- Holds a gear motor on one side and a belt-driven wheel's axle on the other.
- Datum: the motor's axis; x to the rear, y up.
- Motor: 84 mm across, 50 mm pilot, four M5 threads on a 70 mm circle, the first at 64°.
- Axle: M10 stud, 13.5 mm long, at (20.2, −58.6). The belt is tensioned by moving the motor 2 mm along the line between the axes.
- The wheel's pulley, 51 mm across its flange, turns 5 mm off the plate.
- Support: a bar's end face, x from −23.8 to 43.2 and y from −67.1 to −55.1, with M6 threads at y = −61.1 and x = −17.8, 2.2 and 35.2.
- Belt guard: three M4 screws, 32 mm from datum at 19°, 109° and 199°, reaching 8 mm in.
- Load: 195 N on the wheel, 66 mm out from the plate.
- Dusty, 5 to 40 °C. 200 a year.

Motor and axle must stay parallel or the belt runs off, so one piece holds both. The pilot opening and the axle's thread are cut in the same set-up. It is milled from 6061, which is light enough to hang on a swinging arm.

The thickness is 14 mm: it takes the whole M10 stud, whose joint carries 195 N × 66 mm = 13 N m from the wheel. The outline follows the motor with an 86 mm wide round head and runs down over the bar's end, 4 mm past its lower edge.

For belt tension, the pilot opening is a slot 50.1 mm wide, and the four motor screws sit in 6 mm slots. All are 2 mm longer than wide and point at the axle, so the motor moves along that line only.

Two of the M6 heads lie under the pulley. They are 6 mm high and the gap is 5 mm, so they are sunk 6.5 mm. The guard's M4 threads are 9.5 mm deep.

The part in FreeCAD (millimetres):

```python
"""Motor plate."""

import math
import FreeCAD as App
import Part
from FreeCAD import Vector

PITCH = {2.5: 0.45, 3: 0.5, 4: 0.7, 5: 0.8, 6: 1, 8: 1.25, 10: 1.5, 12: 1.75}  # metric coarse threads
RAIL_D = 32
SLEEPER_H = 25
RAIL_Z = SLEEPER_H + RAIL_D / 2
DECK_FRONT = 810
TYRE_GIVE = 0.1  # under load
MOUNT_T = 12
PIVOT_BUSH = (20, 26, 16, 32, 3)
ARM_Z = 76
ARM_T = 12
ARM_SCREWS = (-8, -41, -61)  # into the end of the bar
HEAD_SINK = 6.5
ARM_BACK = DECK_FRONT - MOUNT_T - PIVOT_BUSH[4]
PLATE_T, PLATE_R, PLATE_CORNER, PLATE_FOOT = 14, 43, 18, 4
PILOT_BORE, FLANGE_SLOT, FLANGE_SINK, GUARD_TAP = 50.1, (6, 10), 5.5, 9.5
BELT_TAKE_UP = 2
FLANGE_PCD = 70
BELT_CENTRES, BELT_SLANT = 61.99, 19
DRIVE_AHEAD = 38  # of the deck's edge
ROLL_R = 36
GROOVE_FLANK = 28
GUARD_EAR_R = 32
GUARD_EARS = (90, 180, 270)
GROOVE_TOUCH = [(RAIL_D / 2 - TYRE_GIVE) * f(math.radians(GROOVE_FLANK)) for f in (math.cos, math.sin)]  # beside and above the rail's axis
DRIVE_Y, DRIVE_Z = DECK_FRONT - DRIVE_AHEAD, RAIL_Z + GROOVE_TOUCH[1] + ROLL_R
AXLE_AT = (BELT_CENTRES * math.sin(math.radians(BELT_SLANT)), -BELT_CENTRES * math.cos(math.radians(BELT_SLANT)))
MOTOR_Y, MOTOR_Z = DRIVE_Y - AXLE_AT[0], DRIVE_Z - AXLE_AT[1]


def polar(r, degrees):
    return r * math.cos(math.radians(degrees)), r * math.sin(math.radians(degrees))


FLANGE_SCREWS = [polar(FLANGE_PCD / 2, BELT_SLANT + 45 + 90 * k) for k in range(4)]
GUARD_SCREWS = [polar(GUARD_EAR_R, BELT_SLANT - 90 + a) for a in GUARD_EARS]
FOOT_SCREWS = [(ARM_BACK + y - MOTOR_Y, ARM_Z + ARM_T / 2 - MOTOR_Z) for y in ARM_SCREWS]
COUNTERBORE = {4: (4.5, 8), 5: (5.5, 9.5), 6: (6.6, 11)}  # clearance hole, counterbore


def line(a, b):
    return Part.LineSegment(Vector(*a), Vector(*b)).toShape()


def arc(a, b, c):
    return Part.Arc(Vector(*a), Vector(*b), Vector(*c)).toShape()


def slotted(part, x, y, width, deep):
    """Cut a slot along the belt, down from the top of the plate."""
    h, r = BELT_TAKE_UP / 2, width / 2
    wire = Part.Wire([
        line((-h, -r), (h, -r)),
        arc((h, -r), (h + r, 0), (h, r)),
        line((h, r), (-h, r)),
        arc((-h, r), (-h - r, 0), (-h, -r)),
    ])
    slot = Part.Face(wire).extrude(Vector(0, 0, deep))
    slot.Placement = App.Placement(Vector(x, y, PLATE_T - deep), App.Rotation(Vector(0, 0, 1), BELT_SLANT - 90))
    return part.cut(slot)


def drilled(part, x, y, d, deep):
    return part.cut(Part.makeCylinder(d / 2, deep, Vector(x, y, PLATE_T - deep)))


def tap_drill(d):
    return 6.8 if d == 8 else 10.2 if d == 12 else d - PITCH[d]


def tap_hole_depth(d, deep):
    return deep + round(1.7 * PITCH[d] + 0.05, 1)


def tapped(part, x, y, d, deep):
    part = drilled(part, x, y, d, deep)
    return drilled(part, x, y, tap_drill(d), tap_hole_depth(d, deep))


def counterbored(part, x, y, d, through, deep):
    part = drilled(part, x, y, COUNTERBORE[d][0], through)
    return drilled(part, x, y, COUNTERBORE[d][1], deep)


foot = ARM_Z - PLATE_FOOT - MOTOR_Z
R, C, c = PLATE_R, PLATE_CORNER, 2
k = 1 - math.sqrt(0.5)  # from a corner's sides to the middle of its rounding, per radius
profile = Part.Wire([
    arc((R, 0), (0, R), (-R, 0)),
    line((-R, 0), (-R, foot + C)),
    arc((-R, foot + C), (-R + k * C, foot + k * C), (-R + C, foot)),
    line((-R + C, foot), (R - c, foot)),
    arc((R - c, foot), (R - k * c, foot + k * c), (R, foot + c)),
    line((R, foot + c), (R, 0)),
])
plate = Part.Face(profile).extrude(Vector(0, 0, PLATE_T))

plate = slotted(plate, 0, 0, PILOT_BORE, PLATE_T)
pilot_rim = [
    e for e in plate.Edges
    if all(v.Z < 0.01 and math.hypot(v.X, v.Y) < PILOT_BORE / 2 + BELT_TAKE_UP for v in e.Vertexes)
]
plate = plate.makeChamfer(0.5, pilot_rim)

for width, deep in zip(FLANGE_SLOT, (PLATE_T, FLANGE_SINK)):
    for x, y in FLANGE_SCREWS:
        plate = slotted(plate, x, y, width, deep)
for x, y in FOOT_SCREWS:
    plate = counterbored(plate, x, y, 6, PLATE_T, HEAD_SINK)
for x, y in GUARD_SCREWS:
    plate = tapped(plate, x, y, 4, GUARD_TAP)
plate = drilled(plate, *AXLE_AT, 10, PLATE_T)

result = plate
Part.show(result)
```
